This is the top of a lifting mast and the floor of the camera head on it. The origin is on the mast's axis; x runs across, y along the robot.

Underneath, an aluminium box tube, 120 × 100 outside with a 6 mm wall, is joined for good and finished together with this piece. The tube slides in a column. With the mast down, the rubber wiper on the column's mouth lies 1 mm below this piece and touches the tube all round; the guide pads begin 3 mm below this piece, with 0.2 mm of play. In its middle an actuator rod pushes up with 500 N, 750 at most; its end has an M10 thread for a 25 mm screw from above. A cable comes up at (32, 0) through a grommet for a 14 mm hole.

On top sits a plastic hood, 250 × 200 outside, with bosses at (±90, ±45). Its 4.2 mm tapping screws come from below, outside the tube. A gas sensor needs M4 threads at (±63, 48), for 8 mm screws through its 3 mm ears.

It gets wet, and the whole head weighs under 3 kg. We need 120 a year.

The piece closes the tube, takes the rod's push and locates everything in the head. A flat plate does all of it. 6061-T6 welds to the aluminium tube and can be hard anodised with it.

The weld must not stand out from the tube, though. A fillet with 4 mm legs would strike the wiper and the guide pads when the mast comes down. It would also run 1.5 mm into the sensor's threaded holes, whose edges lie only 2.5 mm from the tube's rounded corners. So the tube's designer is asked to bevel its end all round on the outside, by 4 mm at 45°, which leaves 2 mm of the wall to stand on the plate. The weld fills the bevel and is ground flush with the tube. The plate itself stays flat there.

It measures 200 × 150. The tube ends at x = 60, so the hood's screws at x = 90 can be reached from below, and nearly 8 mm of plate remains beyond their holes. The hood still overhangs by 25 mm all round at its widest, but its bevelled lower edge ends only 5 mm outside the plate. The corners are rounded by 8 mm.

At 6 mm thick, the plate takes the 5 mm that the sensor's M4 screws reach into it, which is seven turns of thread without inserts. The M10 × 25 screw still has 19 mm in the rod.

The outline is laser-cut. The holes are 11 mm in the middle, 14 for the grommet and four of 4.5 for the hood; the two M4 holes are tapped. Every hole goes straight through.

The model, in FreeCAD:

```python
"""Head plate."""

import FreeCAD as App
import Part
from FreeCAD import Vector

SIDES = (1, -1)
CLEAR = {3: 3.4, 4: 4.5, 5: 5.5, 6: 6.6, 8: 9, 10: 11, 12: 13.5, 16: 17.5}  # ISO 273 clearance holes
HEAD_PLATE = (200, 150)
HEAD_PLATE_T = 6
HEAD_HOLES = (180, 90)
GAS_SENSOR, GAS_SENSOR_Y, HEAD_GLAND, HEAD_GLAND_D = (110, 40, 30), 48, (32, 0), 14
UNIT_EAR = 8


def corners_of(width, length):
    return [(a * width / 2, b * length / 2) for a in SIDES for b in SIDES]


def drill(part, z, points, diameter, depth):
    """Holes into the part, from height z down."""
    return part.cut([Part.makeCylinder(diameter / 2, depth, Vector(x, y, z - depth)) for x, y in points])


def unit_holes(size):
    return [(s * (size[0] / 2 + UNIT_EAR), 0) for s in SIDES]


width, length = HEAD_PLATE
plate = Part.makeBox(width, length, HEAD_PLATE_T, Vector(-width / 2, -length / 2, 0))
plate = plate.makeFillet(8, [e for e in plate.Edges if e.BoundBox.ZLength > HEAD_PLATE_T / 2])
plate = drill(plate, HEAD_PLATE_T, [(0, 0)], CLEAR[10], HEAD_PLATE_T)
plate = drill(plate, HEAD_PLATE_T, [HEAD_GLAND], HEAD_GLAND_D, HEAD_PLATE_T)
plate = drill(plate, HEAD_PLATE_T, corners_of(*HEAD_HOLES), CLEAR[4], HEAD_PLATE_T)
plate = drill(plate, HEAD_PLATE_T, [(x, GAS_SENSOR_Y) for x, _ in unit_holes(GAS_SENSOR)], 4, HEAD_PLATE_T)

result = plate
Part.show(result)
```
